This toothed segment turns a ball-throwing head about a vertical axis. Datum: that axis, with x along the segment's middle.

- It meshes with a steel pinion of module 1.25, 18 teeth and 20° pressure angle, whose axis is 131.25 mm away.
- Travel is ±10°. Two fixed 4 mm pins, 94 mm from the axis at ±25.9°, must stop it 0.6° beyond.
- It hangs under a 5 mm steel plate with 5.3 mm holes at (48, ±14), for M5 screws from above, and 4.1 mm holes for locating pins at (41, ±7).
- A round shaft flange, 64 mm across, lies under the same plate about the axis.
- From the plate down there are 8.5 mm to fixed parts.
- A home sensor sits at radius 107 mm, 19° to one side. It must find a 6 x 6 mm magnet at that end of travel.
- Each throw may jolt the teeth with 46 N m about the axis.
- 2,000 a year, in dusty air, with little grease.

The centre distance leaves a pitch radius of 120 mm, which is 192 teeth on a full wheel. Travel uses 10.6° / 1.875° = 5.7 teeth to each side. I cut 15 teeth, so nearly two remain in hand at either end.

The jolt is 46 N m / 0.12 m = 383 N on a tooth. At 6 mm of width that is about 110 MPa at the root, which C45 bears without hardening. The 6 mm also leave 2.5 mm free below.

A laser cuts the blank from plate. The holes are drilled in a jig and the teeth hobbed on a fixture that uses the two pin holes, so teeth and fastening share one reference. The two 5 mm screw holes stand for M5 threads, and are drilled 4.2 mm and tapped. The finish is blackened.

The side flanks are radial near the rim and meet the stop pins, so no separate stop is needed. The magnet's hole lies 9° off the middle. A window takes out metal between screws and rim.

CAD program (CadQuery, mm):

```python
"""Pan sector. z = 0 is the face on the plate, and z points down."""

import math
import cadquery as cq

MODULE = 1.25
SECTOR_W = 6
SECTOR_INNER = (36, 20)
BACKLASH = 0.1
PAN_GEAR = (192, 15, ((58, 10), (98, 13)), 107)  # teeth of the whole wheel, of the sector; the window's ends and half widths; the home magnet's radius
SECTOR_SCREW = (48, 14)
SECTOR_PEG = (41, 7)
PEG_SEAT = 3.98
MAGNET_SEAT = 6.1
PAN_MAGNET_ANGLE = 9


def polar(r, angle):
    return r * math.cos(math.radians(angle)), r * math.sin(math.radians(angle))


SECTOR_SCREWS, SECTOR_PEGS = ([(x, side * y) for side in (-1, 1)] for x, y in (SECTOR_SCREW, SECTOR_PEG))


def tooth(teeth, middle):
    """The two flanks of one involute tooth at the angle middle, each from root to tip; 20 degrees pressure angle."""
    pitch = MODULE * teeth / 2
    base, root, tip = pitch * math.cos(math.radians(20)), pitch - 1.25 * MODULE, pitch + MODULE

    def half(r):
        involute = lambda a: math.tan(a) - a
        return math.degrees((math.pi * MODULE / 2 - BACKLASH) / 2 / pitch + involute(math.radians(20)) - involute(math.acos(base / r)))

    return [[polar(r, middle + s * half(r)) for r in (root, (root + tip) / 2, tip)] for s in (-1, 1)]


teeth, span, window, magnet = PAN_GEAR

half, (inner, width) = span * 180 / teeth, SECTOR_INNER
root = MODULE * (teeth / 2 - 1.25)
flank = [(width / math.tan(math.radians(half)), width), (inner, width)]
back = [*flank, *((x, -y) for x, y in reversed(flank))]

profile = cq.Workplane("XY").moveTo(*polar(root, -half))
for k in range(span):
    rise, fall = tooth(teeth, (k - span // 2) * 360 / teeth)
    profile = (
        profile.lineTo(*rise[0])
        .threePointArc(rise[1], rise[2])
        .lineTo(*fall[2])
        .threePointArc(fall[1], fall[0])
    )
for point in [polar(root, half), *back]:
    profile = profile.lineTo(*point)
sector = profile.close().extrude(SECTOR_W)

opening = (
    cq.Workplane("XY")
    .polyline([*window, *((x, -y) for x, y in reversed(window))])
    .close()
    .extrude(SECTOR_W)
    .edges("|Z")
    .fillet(6)
)
sector = sector.cut(opening)

for d, places in ((5, SECTOR_SCREWS), (PEG_SEAT, SECTOR_PEGS), (MAGNET_SEAT, [polar(magnet, -PAN_MAGNET_ANGLE)])):
    holes = cq.Workplane("XY").pushPoints(places).circle(d / 2).extrude(SECTOR_W)
    sector = sector.cut(holes)

result = sector
```
